We need a roof for a quadcopter's video unit that also holds its camera at the nose (-y). The tray's top face is z = 0; x and y count from the middle of the rotors.

Video unit: 30 mm square, centred at y 12.75, parts up to z 6.2, 5 W of heat. At (±12.75, 0) and (±12.75, 25.5), sleeves with 4.4 mm collars bear upward at z 6.8, with 2.8 x 1 mm spigots above. M2 x 12 screws pass down there, and at (±5.1, -17.9), where the canopy must stand on the tray.

Camera: 14 mm wide, two M2 threads a side. The upper pair is the pivot, at y -34, z 3.2; the other pair is 15.5 mm below. Tilt is set by hand, 0 to 25 degrees up, with stops. A bump puts 1 N on it, midway between the screws.

An aerial lies across under the roof at y -5.6 and is tied up. Propeller tips pass at about z -20; stay above -18 there. Fifty a year.

A flat roof makes this printable without support: it lies on the bed, and the cheeks, lens arch and pillars rise from it. The material is PETG.

The roof is 2 mm thick and 30.4 mm wide over the video unit, narrowing to 18.2 mm at the camera. A 20.6 x 21 mm window lets the heat out, and a second opening gives access to the aerial's tie. Seats of 3.1 mm take the sleeves' spigots. Two 4.6 mm pillars stand on the tray near the nose, so the cage doesn't hang from the video unit's screws.

The cheeks are 2 mm thick and 14.2 mm apart, so the screws draw each in by 0.1 mm to grip the camera. A round hole is the pivot; a curved slot at 15.5 mm radius takes the lower screw, and its ends stop the tilt at 0 and 25 degrees. The 1 N bump needs 0.5 N of friction there. The cheeks end at z -16.2, above the propellers.

CAD program (build123d, mm):

```python
"""Canopy. The tray's top face, z = 0 in the brief, lies at z = 28 here."""

import math
from build123d import *

UP = (Align.CENTER, Align.CENTER, Align.MIN)
DOWN = (Align.CENTER, Align.CENTER, Align.MAX)
STACK = 25.5  # standard 25.5 x 25.5 M2 pattern of flight boards and video units
M2_CLEAR = 2.3
LEAD_IN = 0.3
PLAY, RELIEF = 0.3, 0.2  # across a pilot in its printed seat, and under its end
SPIGOT = 1
TRAY_Z = 26
TRAY_T = 2
TRAY_TOP = TRAY_Z + TRAY_T
VIDEO_Y = STACK / 2
PIPE_D = 2.8
ROOF_Z, ROOF_T, ROOF_W, ROOF_REAR = 34.8, 2, 30.4, 28.2
ROOF_TOP = ROOF_Z + ROOF_T
TAPER_Y = (-2, -24.4)
WINDOW_W, WINDOW_Y = 20.6, (2.2, 23.2)
HATCH_W, HATCH_Y = 14, (-2.6, -15.6)
NOSE_SCREW_X, NOSE_SCREW_Y, PILLAR_D = 5.1, -17.9, 4.6
CAGE_W, CHEEK_T, CAGE_REAR, CAGE_TOP_Y, CAGE_LEAN = 14.2, 2, -26.2, -41, 8
CHEEK_R, TOE_R, HEEL_R, GUSSET_Y, GUSSET_Z = 19.4, 2.4, 4, -16, 26.2
LINTEL_T, LINTEL_H, ARCH_R, BROW, CHEEK_EDGE = 1.5, 3.4, 4.4, 0.7, 0.5
PIVOT_Y, PIVOT_Z, CAMERA_HOLES = -34, 31.2, 15.5
TILT, TILT_MAX = 8, 25
VIDEO_HOLES = [(x * STACK / 2, VIDEO_Y + y * STACK / 2) for x in (-1, 1) for y in (-1, 1)]
NOSE_HOLES = [(x * NOSE_SCREW_X, NOSE_SCREW_Y) for x in (-1, 1)]


def polar(r, angle):
    return r * math.cos(math.radians(angle)), r * math.sin(math.radians(angle))


def below_pivot(r, angle):
    """y and z of a point that hangs r under the camera's pivot, swung forward by angle."""
    down, forward = polar(r, angle)
    return PIVOT_Y - forward, PIVOT_Z - down


def lead_in(bore):
    """The chamfer at the mouth of a hole that runs up from z = 0."""
    with BuildPart() as mouth:
        Cone(bore / 2 + LEAD_IN, bore / 2, LEAD_IN, align=UP)
    return mouth.part


def seat(pilot, depth):
    """The seat of a pilot, with its lead-in; it runs up from z = 0."""
    with BuildPart() as hole:
        Cylinder((pilot + PLAY) / 2, depth, align=UP)
        add(lead_in(pilot + PLAY))
    return hole.part


nose_w = CAGE_W + 2 * CHEEK_T
lean = math.tan(math.radians(CAGE_LEAN))
front = lambda z: CAGE_TOP_Y - (ROOF_TOP - z) * lean
low = PIVOT_Z - CHEEK_R
with BuildSketch() as plan:
    half = [(ROOF_W / 2, ROOF_REAR), (ROOF_W / 2, TAPER_Y[0]), (nose_w / 2, TAPER_Y[1]), (nose_w / 2, front(low))]
    Polygon(*[(-x, y) for x, y in half], *half[::-1], align=None)
    fillet(plan.vertices().group_by(Axis.Y)[-1], 2.4)
with BuildPart() as canopy:
    with BuildSketch(Plane.YZ) as side:  # roof, gusset and cheek from the side
        with BuildLine():
            toe, heel = below_pivot(CHEEK_R, 35), below_pivot(CHEEK_R, -24)
            Polyline(heel, (CAGE_REAR, GUSSET_Z), (GUSSET_Y, ROOF_Z), (ROOF_REAR, ROOF_Z), (ROOF_REAR, ROOF_TOP), (CAGE_TOP_Y, ROOF_TOP), (front(toe[1]), toe[1]))
            ThreePointArc((front(toe[1]), toe[1]), below_pivot(CHEEK_R, 0), heel)
        make_face()
        fillet(side.vertices().sort_by_distance(heel)[0], HEEL_R)
        fillet(side.vertices().sort_by(Axis.X)[0], TOE_R)
    extrude(amount=ROOF_W, both=True)
    extrude(plan.sketch, amount=ROOF_TOP, dir=(0, 0, 1), mode=Mode.INTERSECT)
    chamfer(canopy.edges().group_by(Axis.Z)[-1].sort_by(Axis.Y)[0], BROW)
    with BuildSketch():  # the room between cheeks and gussets
        half = [(ROOF_W / 2 - CHEEK_T, TAPER_Y[0]), (CAGE_W / 2, TAPER_Y[1]), (CAGE_W / 2, CAGE_TOP_Y - 10)]
        Polygon(*[(-x, y) for x, y in half], *half[::-1], align=None)
    extrude(amount=ROOF_Z, mode=Mode.SUBTRACT)
    with BuildSketch(Plane.XY.offset(ROOF_Z)) as windows:
        with Locations((0, sum(WINDOW_Y) / 2)):
            Rectangle(WINDOW_W, WINDOW_Y[1] - WINDOW_Y[0])
        Polygon((-WINDOW_W / 2, HATCH_Y[0]), (-HATCH_W / 2, HATCH_Y[1]), (HATCH_W / 2, HATCH_Y[1]), (WINDOW_W / 2, HATCH_Y[0]), align=None)
        fillet(windows.vertices(), 0.8)
        with Locations((0, CAGE_REAR)):
            Rectangle(CAGE_W, CAGE_REAR - CAGE_TOP_Y - LINTEL_T, align=(Align.CENTER, Align.MAX))
    extrude(amount=ROOF_T, mode=Mode.SUBTRACT)
    with BuildSketch(Plane((0, CAGE_TOP_Y, ROOF_TOP), x_dir=(1, 0, 0), z_dir=(0, -1, lean))):  # arch over the lens
        with Locations((0, -1)):
            Rectangle(CAGE_W, LINTEL_H + ARCH_R - 1, align=(Align.CENTER, Align.MAX))
        with Locations((0, -LINTEL_H)):
            RectangleRounded(CAGE_W + 0.2, 4 * ARCH_R, ARCH_R, align=(Align.CENTER, Align.MAX), mode=Mode.SUBTRACT)
    extrude(amount=-LINTEL_T + 0.2)
    with Locations(*[(x, y, ROOF_Z) for x, y in NOSE_HOLES]):  # pillars that stand on the tray
        Cylinder(PILLAR_D / 2, ROOF_Z - TRAY_TOP, align=DOWN)
    with Locations(*[(x, y, TRAY_TOP) for x, y in VIDEO_HOLES + NOSE_HOLES]):
        Cylinder(M2_CLEAR / 2, ROOF_TOP - TRAY_TOP, align=UP, mode=Mode.SUBTRACT)
    with Locations(*[(x, y, ROOF_Z) for x, y in VIDEO_HOLES]):  # for the sleeves of the video unit
        add(seat(PIPE_D, SPIGOT + RELIEF), mode=Mode.SUBTRACT)
    with BuildSketch(Plane.YZ):  # pivot, and the slot whose ends stop the tilt
        with Locations((PIVOT_Y, PIVOT_Z)):
            Circle(M2_CLEAR / 2)
        with BuildLine(mode=Mode.PRIVATE) as track:
            ThreePointArc(*[below_pivot(CAMERA_HOLES, a) for a in (0.5, TILT, TILT_MAX - 0.5)])
        SlotArc(track.edges()[0], M2_CLEAR)
    extrude(amount=nose_w, both=True, mode=Mode.SUBTRACT)
    chamfer(canopy.edges().group_by(Axis.Z)[-1].filter_by_position(Axis.Y, CAGE_TOP_Y + 2 * BROW, ROOF_REAR), LEAD_IN)
    fillet([canopy.edges().sort_by_distance((s * nose_w / 2, front(GUSSET_Z), GUSSET_Z))[0] for s in (-1, 1)], CHEEK_EDGE)

result = canopy.part
```
